Please design the core that carries a washing robot's roller brush. The brush is a bought plastic sleeve, 1,113 mm long with a 33 mm bore, weighing 1.2 kg. It must slide off from one end when worn, after years in water.

A steel stub goes into each end of the core. The stubs' shoulders are 1,077 mm apart and their plugs 48 mm long; the plugs will be turned to your bore, for a press fit. They turn in bearings 1,151 mm apart, just beyond the brush's ends. The drive, 9.4 N m at its peak, passes from one stub straight into the sleeve.

The glass pushes up on the bristles with at most 92 N, spread along the brush. They bend about 11 mm, so a bend in the core below 1.5 mm won't show in the cleaning. Weight counts, because the core hangs at the front of the machine. We need 300 a year.

Torque bypasses the core, so stiffness and weight decide it. Stock 6061 tube of 32 x 1.5 mm leaves 1 mm for the sleeve to slide and weighs 0.42 kg.

The glass's 92 N, less 16 N for the weight of brush and core, leaves 76 N upward. Over the 1,151 mm between bearings, with a second moment of area of 16,750 mm⁴, that bends it by 5 × 76 × 1,151³ / (384 × 69,000 × 16,750) = 1.3 mm, within the 1.5 mm allowed. A solid bar of the same diameter would weigh 2.3 kg.

The tube is sawn to 1,077 mm, to meet both shoulders. It has no holes or slots. The stubs can therefore be pressed in at any angle, and nothing on its surface catches the sleeve as it is drawn off.

The model, in FreeCAD:

```python
"""Roller core."""

import FreeCAD as App
import Part
from FreeCAD import Vector

BRUSH_ENDS = (-572, 541)
CORE_D = 32
CORE_WALL = 1.5
CORE_SHORT = 18  # the core stops short of each end of the brush, so that the pin that drives the sleeve, and the screw that keeps it on, sit in the stubs and not in the core
CORE_ENDS = (BRUSH_ENDS[0] + CORE_SHORT, BRUSH_ENDS[1] - CORE_SHORT)


def make_roller_core():
    start = Vector(CORE_ENDS[0], 0, 0)
    axis = Vector(1, 0, 0)
    length = CORE_ENDS[1] - CORE_ENDS[0]
    outside = Part.makeCylinder(CORE_D / 2, length, start, axis)
    bore = Part.makeCylinder(CORE_D / 2 - CORE_WALL, length, start, axis)
    return outside.cut(bore)


result = make_roller_core()
Part.show(result)
```
